A thruster's plastic duct hangs from a metal mount by four M4 screws. Design what these screws pull against on the inside.

Datum: the duct's axis, with z = 0 in the middle of the mount. The duct's throat has a radius of 47 mm, and the mount sits on a flat 54 mm from the axis, so the ABS wall is 7 mm thick there; it may be pocketed from inside. The throat ends 6 mm off the mount's middle toward the inlet; from there the duct flares, and its inner radius is 47.65 mm at 15 mm. The screws stand on an 18 mm square, come in parallel to the mount's centre line, and end 47.4 mm from the axis. A propeller of radius 46 mm sweeps past, so nothing may stand inside the throat's radius.

The propeller pushes with up to 115 N along the axis, either way. Flooded with sea water. 320 a year.

The thrust acts 54 mm from the seat, a moment of 115 x 54 = 6.2 N m. Across the 18 mm pitch that pulls 345 N on two screws, about 170 N each, before any knocks. A metal plate spreads this over the plastic and gives real threads.

The propeller passes 1 mm from the wall, so the plate's inner face takes the throat's own radius of 47 mm and lies flush. Only its last 9 mm toward the inlet, where the duct flares, stand up to 0.65 mm proud of the plastic; they keep the same 1 mm from the propeller's radius. At 4 mm thick it leaves 3 mm of ABS under the mount and gives each M4 screw about five turns. The screws end just below its surface.

It is 30 mm long and spans 34 degrees, which leaves about 3.5 mm of metal outside each hole along the arc. The blank is laser-cut from 316 sheet without holes, and pressed to the radius in a die, as it is too short for rolls. The holes are drilled and tapped afterwards, so that the four threads are parallel. Tumbling takes the burrs off, and passivating helps it in sea water.

The model, in build123d:

```python
"""Backing plate. Lies in the throat's wall. The mount's four screws go through the duct's wall into it, and end just below its inner face.
Here z = 0 is the duct's inlet, and the mount's middle is at z = -48; x points to the mount."""

from typing import NamedTuple
from build123d import *

PITCH = {2: 0.4, 2.5: 0.45, 3: 0.5, 4: 0.7, 5: 0.8, 6: 1, 10: 1.5, 12: 1, 112: 1.5}  # M12 and M112 are fine, the others coarse
LEFT = (-1, 0, 0)
CORNERS = [(-1, -1), (1, -1), (-1, 1), (1, 1)]
THROAT_R = 47
PAD_Z = -48
PAD_PITCH = 18
BACKING_T = 4
BACKING_L = 30
BACKING_ANGLE = 34


class Drilling(NamedTuple):
    """A drilled hole; a tapped one is d across to its depth, and a blind one has its core hole two pitches deeper."""

    at: tuple
    along: tuple
    d: float
    depth: float
    tap: bool = False
    through: bool = True
    countersink: float = 0

    @property
    def core_depth(self):
        return self.depth + 2 * PITCH[self.d] if self.tap and not self.through else self.depth


def facing(at, way):
    return Location(Plane(origin=at, z_dir=way))


def drilled(holes):
    """What these holes take away."""
    cuts = []
    for hole in holes:
        r = hole.d / 2
        mouth = [(hole.countersink / 2, -1), (hole.countersink / 2, 0), (r, hole.countersink / 2 - r)] if hole.countersink else [(r, -1)]
        side = [(0, -1), *mouth, (r, hole.depth)]
        if hole.tap and not hole.through:
            r -= PITCH[hole.d] / 2
            side += [(r, hole.depth), (r, hole.core_depth)]
        side.append((0, hole.core_depth + (0 if hole.through else 0.6 * r)))
        cuts.append(facing(hole.at, hole.along) * Solid.revolve(half_section(*side), 360, Axis.Z))
    return cuts


def outline(*corners):
    """A face through corners (x, y), or (x, y, radius) where rounded."""
    face = Face(Wire.make_polygon([c[:2] for c in corners]))
    for corner in (c for c in corners if len(c) > 2):
        face = face.fillet_2d(corner[2], [face.vertices().sort_by_distance(corner[:2])[0]])
    return face if face.normal_at().Z > 0 else -face


def half_section(*corners):
    """The half section (radius, z) of a round piece."""
    return Plane.XZ * outline(*corners)


def four(x, y):
    return [(sx * x, sy * y) for sx, sy in CORNERS]


PAD_HOLES = [(y, PAD_Z + z) for y, z in four(PAD_PITCH / 2, PAD_PITCH / 2)]
BACKING_R = THROAT_R + BACKING_T
BACKING_HOLES = [Drilling((BACKING_R, y, z), LEFT, 4, BACKING_T + 2, True) for y, z in PAD_HOLES]

with BuildPart() as backing:
    with BuildSketch(Plane.XZ.rotated((0, 0, -BACKING_ANGLE / 2))):
        with Locations((THROAT_R + BACKING_T / 2, PAD_Z)):
            Rectangle(BACKING_T, BACKING_L)
    revolve(axis=Axis.Z, revolution_arc=BACKING_ANGLE)
    add(drilled(BACKING_HOLES), mode=Mode.SUBTRACT)

result = backing.part
```
